Behind a router's gantry beam a drag chain follows the cross carriage, and its lower run needs something to lie on. The same part carries two cables and an oil tube on to the far column.

Datum: the beam's rear face, its underside and its middle, with x to the right.
- Beam: mild steel, 10 mm wall, 240 high, 2060 long.
- Chain: 68 wide, 50 high, middle 56 behind the beam. Its lower run lies 21.5 above the beam's underside. The fixed end has two M4 inserts in its underside at x -30, 19 either side of the chain's middle. From there it lies to the right; its bend gets as far as x 814.
- The cables reach the chain's fixed end from the left column, and the two cables and tube go on between chain and beam. These three are up to 8 thick.

The chain weighs 1.1 kg without cables, and rolls at up to 15 m/min. Dusty air. 120 a year.

A long, lightly loaded channel calls for folded sheet: 2 mm DC01, laser-cut, bent twice and powder coated. It is 1800 mm long, so it reaches 86 mm past the chain's bend and supports the cables on the left as well.

The section does three jobs. The rear of the beam takes a 75 mm wall with five M6 screws at 400 mm. The floor lies just under the chain's lower run. The outer lip, 35 mm high, keeps the chain from walking off and stiffens the floor; it clears the chain by 10 mm.

At 102 mm deep, the floor also leaves a lane between chain and beam. Four holes for M5 at 500 mm, 13 mm from the beam, hold clamps for the two cables and the tube. A clamp 16 mm wide ends 21 mm out, and the chain starts at 22.

Two M4 holes at x -30 take the chain's fixed end, screwed from below.

The model, in CadQuery:

```python
"""X tray, from the beam's rear face and middle; z = 0 is the underside of the tray's floor, 19.5 above the beam's underside."""

import cadquery as cq

CLEARANCE = {4: 4.5, 5: 5.5, 6: 6.6}

BEAM_D = 160
LOOM_Y = 136
TAB_L, TRAY_T = 20, 2
X_CHAIN_WIDTH = 68
X_CHAIN_LOWER = 400
X_CHAIN_X = 380

X_TRAY = (1800, 102, 75)
X_TRAY_LIP = 35

length, w, h = X_TRAY

# Sheet bent at an inner radius of its thickness
tray = (
    cq.Workplane("YZ")
    .polyline([
        (0, 0), (w, 0), (w, X_TRAY_LIP), (w - TRAY_T, X_TRAY_LIP),
        (w - TRAY_T, TRAY_T), (TRAY_T, TRAY_T), (TRAY_T, h), (0, h),
    ])
    .close()
    .extrude(length / 2, both=True)
)
tray = tray.edges("|X").filter(lambda e: abs(e.Center().z - TRAY_T) < 1e-6).fillet(TRAY_T)
tray = tray.edges("|X and <Z").fillet(2 * TRAY_T)

# Screws to the beam, through the rear wall
beam_holes = (
    cq.Workplane("XZ")
    .center(0, 60)
    .rarray(400, 1, 5, 1)
    .circle(CLEARANCE[6] / 2)
    .extrude(-TRAY_T)
)

# Screws of the tray clamps
clamp_holes = (
    cq.Workplane("XY")
    .center(0, 13)
    .rarray(500, 1, 4, 1)
    .circle(CLEARANCE[5] / 2)
    .extrude(TRAY_T)
)

# The screws of the chain's tab
chain_holes = (
    cq.Workplane("XY")
    .center(X_CHAIN_X - X_CHAIN_LOWER - TAB_L / 2, LOOM_Y - BEAM_D / 2)
    .rarray(1, X_CHAIN_WIDTH - 30, 1, 2)
    .circle(CLEARANCE[4] / 2)
    .extrude(TRAY_T)
)

result = tray.cut(beam_holes).cut(clamp_holes).cut(chain_holes)
```
